Inside each hollow arm joint, a cable tube turns with the output while the circuit board around the cable stands still. We need a bush that guides the tube's end and protects the wires where they leave it. Thirty a year.

Take the board's face toward the tube as zero:

- The board is 1.6 mm thick, with a 15 mm hole.
- The aluminium tube has a 14 mm bore and ends at +1.7 mm. A ring magnet, 16 mm inside and 28 mm outside, ends flush with it.
- The tube turns at up to 90°/s, through 300° at most.
- The loom is up to 5.5 mm across and bends sharply just behind the board.

The bush stays with the board when that is taken out. There is no access for grease.

Acetal runs dry against aluminium and is soft enough not to cut wire insulation. At thirty a year the bush is simply turned from rod.

A 15.1 mm collar presses into the board's 15 mm hole and ends flush with the far side. A 17 mm flange sets the depth. It may only be 1 mm thick, because the tube and its magnet turn 1.7 mm above the board; 0.7 mm of air remains.

The nose is 13.8 mm in the tube's 14 mm bore, so it runs freely. It rises to 9 mm and thus guides 7.3 mm of the tube.

The bore is 12 mm, which leaves a 0.9 mm wall and plenty of room for the 5.5 mm loom. Its mouth behind the board has a 1 mm chamfer where the wires bend.

CAD program (CadQuery, mm):

```python
"""Tube bush. Stands still in the board. The cable tube's end runs on it, and the wires bend over its flared mouth."""

import cadquery as cq

CORE_BORE = 14
BOARD_BORE = 15
PCB = 1.6

nose = CORE_BORE - 0.2
spigot = BOARD_BORE + 0.1
flange = BOARD_BORE + 2
bore = 12

bush = (
    cq.Workplane("XZ")
    .polyline([
        (bore / 2, -PCB),
        (spigot / 2, -PCB),
        (spigot / 2, 0),
        (flange / 2, 0),
        (flange / 2, 1),
        (nose / 2, 1),
        (nose / 2, 9),
        (bore / 2, 9),
    ])
    .close()
    .revolve(360, (0, 0, 0), (0, 1, 0))
)
bush = bush.faces(">Z").edges().chamfer(0.3)
# flared mouth
bush = bush.faces("<Z").edges(cq.selectors.RadiusNthSelector(0)).chamfer(1)
bush = bush.faces("<Z").edges(cq.selectors.RadiusNthSelector(-1)).chamfer(0.3)

result = bush
```
